On a hand prosthesis, a steel plate outside a resin shell is screwed to a nut plate inside it. Resin creeps under a clamped screw, so something must carry the clamping force past it. Eight are used in each product, 800 a year.

- The two plates' faces are parallel and 4.2 mm apart.
- One M2 screw passes through each place. Neighbouring screws are 5.5 mm apart, and resin must remain between them.
- The screw is of stainless 316. Its stress section is 2.07 mm² and it yields at about 600 MPa in class 80, so it can pull with up to 1,240 N.
- The piece is glued into a hole in the shell and meets sweat.

A plain tube does this job: 4.2 mm long, so that both plates land on metal, with a 2.2 mm bore to clear the M2 screw.

The outside is 4 mm. That leaves 1.5 mm between neighbours for resin and glue, and a wall of 0.9 mm. Inside the 0.2 mm edge chamfers the end face measures π/4 × (3.6² − 2.2²) = 6.4 mm². The screw's full 1,240 N then presses with 195 MPa, about two fifths of the yield of 7075-T6, so aluminium is enough.

I turn it from bar and anodise it against sweat. The chamfers lead it into its glued hole.

CAD program (build123d, mm):

```python
"""Mount spacer."""

from build123d import *

LEAD_IN = 0.2
M2 = 2
M2_5 = 2.5
M3 = 3
CLEAR = {M2: 2.2, M2_5: 2.7, M3: 3.2}  # ISO 273 fine
ARC_R = 16
PLATE_T = 1.8
SEAT_R = ARC_R - PLATE_T
SPACER_D = 4  # round each mount screw, so that plate and anchor are drawn up on metal
ANCHOR_R = 10


def slab(face, z0, z1, mode=Mode.ADD):
    """Extrudes a side view from z0 to z1."""
    return extrude(Pos(0, 0, z0) * face, z1 - z0, dir=(0, 0, 1), mode=mode)


def across(face, width, mode=Mode.ADD):
    """Extrudes a side view evenly to both sides."""
    return slab(face, -width / 2, width / 2, mode)


def disc(centre, radius):
    return Pos(*centre) * Face(Wire.make_circle(radius))


def countersink(place, diameter, hole):
    with Locations(place):
        Cone(hole / 2, diameter / 2, (diameter - hole) / 2, align=(Align.CENTER, Align.CENTER, Align.MAX), mode=Mode.SUBTRACT)


def pin_hole(centre, diameter, mouth=None):
    """Cuts a round hole right through along z, with a lead-in at z = mouth if that is given."""
    across(disc(centre, diameter / 2), 40, Mode.SUBTRACT)
    if mouth is not None:
        countersink(Pos(*centre, mouth), diameter + 2 * LEAD_IN, diameter)


with BuildPart() as spacer:
    slab(disc((0, 0), SPACER_D / 2), 0, SEAT_R - ANCHOR_R)
    chamfer(spacer.edges().filter_by(GeomType.CIRCLE), LEAD_IN)
    pin_hole((0, 0), CLEAR[M2])

result = spacer.part
```
